- Passes body weight from the thigh half of a prosthetic knee to the tail of its brake band. Moving it takes up wear.
- Datum: the inner end of an adjusting screw, on its axis.
- The screw ends in a button 4.4 mm across and 2 mm long, then a 3 mm neck 1.4 mm long, then its thread. It must push and pull the wedge.
- Above: a steel groove 9.1 mm wide, its floor parallel to the axis and 3.2 mm over it.
- Below: the tail's crown, 20 mm radius, touched 8.1 mm inward. The contact plane is 1.9 mm under the axis at the datum and closes on the groove at 15° going inward.
- A 2.5 mm stem crosses the axis 7.2 mm inward, square to the contact plane. The wedge moves 3.4 mm inward past it.
- Load: 5.9 kN. Damp. 2,000 a year.

The contact is severe: 5.9 kN on a 20 mm crown, over the 5.8 mm of width left beside the stem. That is about 1,000 N/mm and a peak pressure near 1,400 MPa, so the wedge is stainless 420, milled from square bar and hardened.

It is 9 mm wide, 0.1 mm under the groove, which keeps it from turning. Its top follows the groove and its sole the contact plane, so it tapers at 15° from 6 mm thick at the screw to 2.4 mm at the tip. At 13.5 mm long it reaches 2 mm past the crown.

A T-slot right through its thickness drops over the button. Its lips are 1.2 mm thick, with 0.1 mm free on each side. A second slot, 3.2 mm wide and open at the tip, straddles the stem. The web between the slots is only 1.2 mm: one of 1.7 mm would meet the stem at the end of the travel.

The part in CadQuery (millimetres):

```python
"""Pressure wedge. Origin where the service screw's button pushes, with z out along the screw. Its level sole lands on the band's tail."""

import math
import cadquery as cq

BRAKE_PIVOT = (-30, 6)  # from the knee axis
BRAKE_SWING = 0.5
STEM_SLOT = 3.2
TAIL_X = -16.5
TAIL_Z = 17
SERVICE_Z = 22.2
SERVICE_DIP = 15
SERVICE_SUNK = 0.4
SERVICE_THREAD = 8.6
SERVICE_NECK, SERVICE_BUTTON = (3, 1.4), (4.4, 2)  # diameter and length of each
WEDGE_WIDTH, WEDGE_LENGTH, WEDGE_TOP, WEDGE_PLAY = 9, 13.5, 3.2, 0.1  # its top lies so far over the screw's axis
WEDGE_SLOT, WEDGE_WEB = 6.6, 1.2  # the length of the slot that takes the button, and the web behind it


def tan(degrees):
    return math.tan(math.radians(degrees))


WEDGE_Z = TAIL_Z + (TAIL_X - BRAKE_PIVOT[0]) * tan(BRAKE_SWING)  # the wedge's underside, clear of the tail by the brake's free swing
SERVICE_LENGTH = SERVICE_THREAD + SERVICE_NECK[1] + SERVICE_BUTTON[1]
WEDGE_HEAD = SERVICE_NECK[1] + SERVICE_BUTTON[1] - WEDGE_PLAY  # how far the wedge reaches ahead of the button's end
WEDGE_TAIL = WEDGE_HEAD - WEDGE_LENGTH
BUTTON_Z = SERVICE_Z - (SERVICE_SUNK + SERVICE_LENGTH) * math.sin(math.radians(SERVICE_DIP))  # the wedge's origin over the knee axis


def sole_point(z):
    """The point of the level sole at a place along the screw, as (y, z) on the wedge."""
    return (WEDGE_Z - BUTTON_Z) / math.cos(math.radians(SERVICE_DIP)) - z * tan(SERVICE_DIP), z


wedge = (
    cq.Workplane("YZ")
    .polyline([(WEDGE_TOP, WEDGE_TAIL), (WEDGE_TOP, WEDGE_HEAD), sole_point(WEDGE_HEAD), sole_point(WEDGE_TAIL)])
    .close()
    .extrude(WEDGE_WIDTH / 2, both=True)
)

# the T-slot for button and neck
button_slot = (
    cq.Workplane("XZ")
    .center(0, (SERVICE_BUTTON[1] + WEDGE_PLAY) / 2)
    .slot2D(WEDGE_SLOT, SERVICE_BUTTON[1] + WEDGE_PLAY)
    .extrude(WEDGE_WIDTH, both=True)
)
neck_slot = (
    cq.Workplane("XZ")
    .center(0, WEDGE_LENGTH / 2)
    .rect(SERVICE_NECK[0] + 2 * WEDGE_PLAY, WEDGE_LENGTH)
    .extrude(WEDGE_WIDTH, both=True)
)

# the slot for the spring seat's stem
stem_slot = (
    cq.Workplane("XZ")
    .center(0, -WEDGE_WEB - WEDGE_LENGTH)
    .slot2D(2 * WEDGE_LENGTH, STEM_SLOT, 90)
    .extrude(WEDGE_WIDTH, both=True)
)

result = wedge.cut(button_slot).cut(neck_slot).cut(stem_slot)
```
